- Props a small bracket plate on which a forklift's free-lift ram stands.
- Take y = 0 at the back face of the mast rail that carries the bracket, with the ram at -y. z = 0 is the bracket plate's underside, and x = 0 is the ram's axis.
- Rail back face: x = -59 to -15, continuous above and below.
- Bracket plate: 25 mm thick, reaching back to y = -97.
- Ram axis at y = -60, pressing down with up to 48 kN.
- A 17 mm hose comes up to the ram from below on its axis.
- The rail travels past a fixed tie whose face lies at y = -108.
- 150 a year.

The best place for a prop would be straight under the ram, but the hose comes up there. The gusset therefore stands beside it, from x = -45 to -30, fully on the rail's back face and 21 mm clear of the hose.

The ram's 48 kN acts 60 mm behind the rail, a moment of 2.9 kN m. A 15 mm plate, 170 mm tall at the rail, has a section modulus of 72,250 mm³, so bending there is 40 MPa. The bracket plate carries the sideways offset to the ram.

It is laser-cut from S355 and welded to rail and bracket. The top reaches back to y = -90, past the ram's axis and 18 mm short of the fixed tie. From a 20 mm deep nose the edge slopes down to 20 mm at the foot, because the moment fades from the rail out to the ram's axis.

The part in build123d (millimetres):

```python
"""Seat gusset. The rail's back face lies at y = 1050 here, and x = 0 is the gusset's face at the brief's x = -45; z is the brief's."""

from functools import cache
from build123d import *

RAIL_W = 140
MAST_Y = 1120
MAST_BACK = MAST_Y - RAIL_W / 2


def side(x=0):
    """Sketch in y, z; extrude to +x."""
    return Plane.YZ.offset(x)


def outline(plane, corners):
    """A sketch through corners (u, v), or (u, v, radius) where one is rounded."""
    with BuildSketch() as sketch:
        turn = sum(a[0] * b[1] - a[1] * b[0] for a, b in zip(corners, [*corners[1:], corners[0]]))
        Polygon(*[c[:2] for c in corners][:: 1 if turn > 0 else -1], align=None)
        for u, v, *radius in corners:
            if radius and radius[0]:
                fillet(sketch.vertices().sort_by_distance((u, v, 0))[0], radius[0])
    return plane * sketch.sketch


def slab(plane, corners, thickness, mode=Mode.ADD):
    extrude(outline(plane, corners), amount=thickness, dir=plane.z_dir, mode=mode)


@cache
def make_seat_gusset():
    with BuildPart() as gusset:
        slab(side(0), [(MAST_BACK, 0), (960, 0), (960, -20), (MAST_BACK - 20, -170), (MAST_BACK, -170)], 15)
    return gusset.part


result = make_seat_gusset()
```
